Needed: the wheel body for the driven axle of a push-and-go toy, 400,000 a year. A separate rubber tyre goes on it. Distances run outward along the axle from the toy's centre plane.

- Axle: 2.0 mm steel, knurled, ending at 21.0 mm. The wheel must turn with it without a loose part, and must not show or expose the axle's end.
- Inboard neighbour: a cam with a 4.4 mm hub that ends at 14.6 mm. It is pushed to its place by this wheel during assembly.
- Tyre: 5 mm wide, centred at 19.5 mm, bore 17.1 mm unstretched. It has a groove 0.5 mm deep round the middle of its bore, and must not walk off sideways.
- Opening in the floor plate: from 16.3 to 22.7 mm.
- Loads: 22 N on each wheel when a child leans on the toy, 45 N if one takes it all; up to 50 N mm of torque.

Pressing the wheel on the knurl needs no screw or clip, and ABS is tough enough to take the bite. The bore is 1.985 mm in a 4.4 mm hub, a wall of 1.2 mm, and, less the chamfers, grips over about 6 mm of axle.

The bore is blind. Its floor meets the axle's end at 21.0 mm just as the hub's inner face reaches 14.6 mm, so one stroke of the press seats wheel and cam together with no gauge. One millimetre of plastic covers the steel.

The rim is 17.6 mm across, which stretches the tyre by 3%. A bead 0.5 mm high round its middle enters the tyre's groove and stops it from walking off. The rim is 5 mm wide and has 0.7 mm free on each side in the opening.

Hub and rim are joined by a 1.3 mm web, close to the rim's own 1.25 mm, so the piece cools evenly. Parting line and gate lie on the bead, where the tyre hides them.

CAD program (CadQuery, mm):

```python
"""Drive wheel. A rim with a bead for the tyre; the blind hub covers the axle's end, and stops on it when it has pushed the cam home.
z runs outward along the axle from the wheel's middle, which lies 19.5 mm from the toy's centre plane."""

import cadquery as cq

LEAD_IN = 0.3  # chamfer of bores, pins and shafts
PRESS = 0.015  # interference under a knurl, whose crests stand another 0.1 proud all round and bite into the bore
WHEEL_X = 19.5
WHEEL_WIDTH = 5
RIM_D = 17.6
BEAD = 0.5
AXLE_D = 2
AXLE_LENGTH = 42
HUB_X = 14.6


rim, side = RIM_D / 2, WHEEL_WIDTH / 2
wheel = (
    cq.Workplane("XZ")
    .polyline([(0, side), (2.2, side), (2.3, 0.65), (rim - 1.35, 0.65), (rim - 1.25, side), (rim - 0.3, side), (rim, side - 0.3), (rim, 0.7), (rim + BEAD, 0.4),
               (rim + BEAD, -0.4), (rim, -0.7), (rim, 0.3 - side), (rim - 0.3, -side), (rim - 1.25, -side), (rim - 1.35, -0.65), (2.3, -0.65),
               (2.2, HUB_X - WHEEL_X), (0, HUB_X - WHEEL_X)])
    .close()
    .revolve(360, (0, 0), (0, 1))
    .faces("<Z")
    .workplane(origin=(0, 0, 0))
    .hole(AXLE_D - PRESS, AXLE_LENGTH / 2 - HUB_X)
    .faces("<Z")
    .edges(cq.selectors.RadiusNthSelector(0))
    .chamfer(LEAD_IN)
)

result = wheel
```
